A tyre changer locks its upright tool bar with a plate that tilts and bites on it. After biting, the plate must lift the bar by 2 mm to free the tool from the rim. Two of these parts, one on each side, hold the plate's hinge pin.

- Datum: the pin's axis in its low position, 52 mm above the steel deck to which the part is welded.
- The pin is a slotted spring pin of 4 mm nominal diameter, driven into the plate through the lugs. It must rise exactly 2 mm, then stop. It also tilts with the plate by a few degrees.
- The plate's nose is 24 mm wide between the pair. The pin is 36 mm long.
- Behind the pin the plate widens after 10 mm; ahead, a cover's wall stands 11 mm away.
- The pair takes about 4 kN upward at the stop.
- 2,000 a year.

A slot can be hinge and stop at once. It is 4.2 mm wide and 6 mm long, so a 4 mm pin turns freely and travels 2 mm between its ends. The spring pin does not fit it, though: it measures 4.4 to 4.6 mm before it is driven in, up to 0.4 mm more than the slot's width, and its ends spring back towards that size outside the plate. A wider slot would let it in, but the travel would then vary with the pin's size, by 0.2 mm between new pins alone. So I ask the lock plate's designer to replace the spring pin with a solid hardened dowel, 4 mm m6 and 36 mm long, fixed with retaining compound in a plate hole reamed to 4 H7. The slot is drawn for that dowel, so the pin must be changed before the lugs are made.

I cut the lug from 5 mm S235 plate by laser, which makes the slot and the outline in one pass. Each lug takes 2 kN, so the pin presses on the slot's end with 2,000 / (4 x 5) = 100 MPa, safely below the steel's yield of 235 MPa. Above the slot 7 mm of metal remains, and its two shear planes see 2,000 / (2 x 7 x 5) = 29 MPa.

The lug is 18 mm wide. That leaves 1 mm to the widening plate behind and about 2 mm to the cover ahead. Its foot is a plain straight edge for the weld, and its top corners are rounded 6 mm. The slot is masked when the welded arm is powder coated, because paint would use up the pin's clearance.

The model, in OpenSCAD:

```openscad
// Bar lock lug, drawn lying flat: +X is up, and the origin lies on the pin's axis in its low position.

$fn = 96;

ARM = 50;
ARM_Z = 1470;
DECK = 10;
ARM_TOP = ARM_Z + ARM / 2;
LOCK = 12;
STAND_OFF = 2;
LOCK_PIN = 4;  // a solid dowel, m6; a spring pin is too thick for the slot
LOCK_LUG = 5;
LOCK_BODY = 38;
LOCK_ROD = 5;
LOCK_Z = ARM_TOP + DECK + LOCK_BODY + LOCK_ROD + 3 + LOCK / 2;

reach = LOCK_Z - ARM_TOP - DECK;
width = 18;
end = STAND_OFF + 9;
corner = 6;
eps = 0.01;

module slot() {
    length = STAND_OFF - 0.2 + LOCK_PIN + 0.2;
    d = LOCK_PIN + 0.2;
    translate([STAND_OFF / 2, 0, -eps])
        linear_extrude(LOCK_LUG + 2 * eps)
            hull()
                for (side = [-1, 1])
                    translate([side * (length - d) / 2, 0])
                        circle(d = d);
}

module lug() {
    linear_extrude(LOCK_LUG)
        hull() {
            translate([-reach, -width / 2])
                square([reach, width]);
            for (side = [-1, 1])
                translate([end - corner, side * (width / 2 - corner)])
                    circle(r = corner);
        }
}

difference() {
    lug();
    slot();
}
```
